- Joins a robot's drum-shaped base to a bench and closes the drum from below.
- Datum: the robot's turning axis; y to the rear, angles from +x.
- Bench: M10 bolts from above at (±75, 75) and (±75, 150); M10 screws from below at (±30, −40); 6 mm pins at (±75, 112.5).
- Drum, Ø178, on top: four screws on Ø160 at 45°, 145°, 225° and 315°; 5 mm dowels at (−82, 0) and (0, 82).
- A 60 mm square motor at (46.8, 0) hangs 12 mm below the drum's underside. Its last 18 mm are a round cap, Ø44, with plugs on the +y side.
- On top also: a circuit board on M3 posts, 45 × 71 about (−39, −6); a cable bracket's M3 at (0, −21); an M4 earth screw at (0, 58).
- Load: 120 N m of tilt from any side.
- 1,500 a year, dry workshop.

The motor's end decides the thickness. It needs 12 mm of depth, 2 mm of air and a floor, so the plate is 20 mm thick with a 14 mm well that leaves 6 mm. The well measures 64 × 74 mm and is shifted toward the plugs.

The blank is laser-cut from 6061-T6 plate, then drilled and milled from both faces.

- The sole runs from y = −48 to 165 and is 178 mm wide. Tipping over a side edge, the two far bolts work at 164 mm: 120 / 0.164 = 732 N for the pair.
- In front of the sole only a 5 mm lip remains, which closes the drum.
- Two drum screws fall in the thick part: M8, with heads sunk 9 mm from below. The other two fall in the lip and are countersunk M6.
- The dowel and pin holes are reamed, so that the arm keeps its place on the bench.

CAD program (CadQuery, mm):

```python
"""Foot plate."""

import math
import cadquery as cq

FOOT_FRONT, FOOT_BACK, FOOT_H, FOOT_FLOOR, FOOT_CORNER = -48, 165, 20, 6, 1
FOOT_LIP = 5  # in front of the foot plate's sole, it closes the drum from below
BASE_R = 89
FOOT_BOLTS, FOOT_BOLT_ROWS, FOOT_PIN_ROW, FOOT_THREADS = 150, (75, 150), 112.5, [(-30, -40), (30, -40)]
BASE_RIBS = 160
RIB_ANGLES = (45, 145, 225, 315)
BASE_DOWELS = [(-82, 0), (0, 82)]
BOARD_AT = (-39, -6)
BOARD_HOLES = (45, 71)
BRACKET_SCREW, EARTH_SCREW = (0, -21), (0, 58)  # on the foot
PIN_PRESS = 0.03
STAGES = {"A1": (20, 30, 220)}  # teeth of the small and the large pulley, length of the belt
BELT_PITCH = 5
PITCH_LINE = 0.57


def polar(radius, angle):
    return radius * math.cos(math.radians(angle)), radius * math.sin(math.radians(angle))


def corners(width, height, about=(0, 0)):
    return [(about[0] + i * width / 2, about[1] + k * height / 2) for i, k in ((-1, -1), (1, -1), (1, 1), (-1, 1))]


def pulley_d(teeth):
    return round(teeth * BELT_PITCH / math.pi - 2 * PITCH_LINE, 2)


def centres(stage):
    """The distance of a stage's pulleys, from its belt's length."""
    small, large, belt = stage
    free = belt - BELT_PITCH * (small + large) / 2
    return round((free + math.sqrt(free ** 2 - 2 * (pulley_d(large) - pulley_d(small)) ** 2)) / 4, 2)


PITCH = {2.5: 0.45, 3: 0.5, 4: 0.7, 5: 0.8, 6: 1, 8: 1.25, 10: 1.5}
CLEARANCE = {2.5: 2.9, 3: 3.4, 4: 4.5, 5: 5.5, 6: 6.6, 8: 9, 10: 11}
RIB_SPOTS = [polar(BASE_RIBS / 2, a) for a in RIB_ANGLES]
SOLE_SCREWS, LIP_SCREWS, LIP_M, SUNK_HEAD = RIB_SPOTS[:2], RIB_SPOTS[2:], 6, 2.24  # an ISO 10642 head is so many diameters across
BENCH_BOLTS = [(side * FOOT_BOLTS / 2, y) for y in FOOT_BOLT_ROWS for side in (-1, 1)]
BENCH_PINS = [(side * FOOT_BOLTS / 2, FOOT_PIN_ROW) for side in (-1, 1)]

TOP = cq.Workplane("XY", origin=(0, 0, FOOT_H))


def taps(points, size, depth):
    """Blind threads in the top, each with its core hole running on to a drill point."""
    r = size / 2
    core = r - PITCH[size] / 2
    end = -depth - 4 * (r - core)
    tool = (
        cq.Workplane("XZ")
        .polyline([(0, 0), (r, 0), (r, -depth), (core, -depth), (core, end), (0, end - 0.6 * core)])
        .close()
        .revolve(360, (0, 0), (0, 1))
        .val()
    )
    return TOP.pushPoints(points).eachpoint(lambda loc: tool.moved(loc))


def from_below(points, z=0):
    """Points on a plane that faces down; its x runs along Y and its y along X."""
    return cq.Workplane("YX", origin=(0, 0, z)), [(y, x) for x, y in points]


# What stands on the bench: square-cornered, but for one front corner that runs round under the drum.
sole = (
    cq.Workplane("XY")
    .polyline([(-BASE_R, FOOT_FRONT), (BASE_R, FOOT_FRONT), (BASE_R, FOOT_BACK), (-BASE_R, FOOT_BACK)])
    .close()
    .extrude(FOOT_H)
    .edges("|Z and (<X or >Y)")
    .fillet(FOOT_CORNER)
    .edges("|Z and >X and <Y")
    .fillet(-FOOT_FRONT)
)

lip = (
    cq.Workplane("XY", origin=(0, 0, FOOT_H - FOOT_LIP))
    .moveTo(0, 0)
    .lineTo(-math.sqrt(BASE_R ** 2 - FOOT_FRONT ** 2), FOOT_FRONT)
    .threePointArc((0, -BASE_R), (BASE_R, 0))
    .close()
    .extrude(FOOT_LIP)
)

motor_well = (
    cq.Workplane("XY", origin=(centres(STAGES["A1"]), 5, FOOT_FLOOR))
    .rect(64, 74)
    .extrude(FOOT_H - FOOT_FLOOR)
    .edges("|Z")
    .fillet(14)
)

foot = sole.union(lip).cut(motor_well)

# bench bolts, bench threads and base dowels
foot = foot.copyWorkplane(TOP).pushPoints(BENCH_BOLTS).hole(CLEARANCE[10])
foot = foot.copyWorkplane(TOP).pushPoints(FOOT_THREADS).hole(10)
foot = foot.copyWorkplane(TOP).pushPoints(BASE_DOWELS).hole(5 - PIN_PRESS, 8)

# board posts and earth screw
foot = foot.cut(taps(corners(*BOARD_HOLES, BOARD_AT) + [BRACKET_SCREW], 3, 8))
foot = foot.cut(taps([EARTH_SCREW], 4, 10))

# base screws, with their heads in the sole
plane, points = from_below(SOLE_SCREWS)
foot = foot.copyWorkplane(plane).pushPoints(points).cboreHole(CLEARANCE[8], 15, 9)

# bench pins
plane, points = from_below(BENCH_PINS)
foot = foot.copyWorkplane(plane).pushPoints(points).hole(6, 10)

# lip screws
plane, points = from_below(LIP_SCREWS, FOOT_H - FOOT_LIP)
foot = foot.copyWorkplane(plane).pushPoints(points).cskHole(CLEARANCE[LIP_M], SUNK_HEAD * LIP_M, 90)

result = foot
```
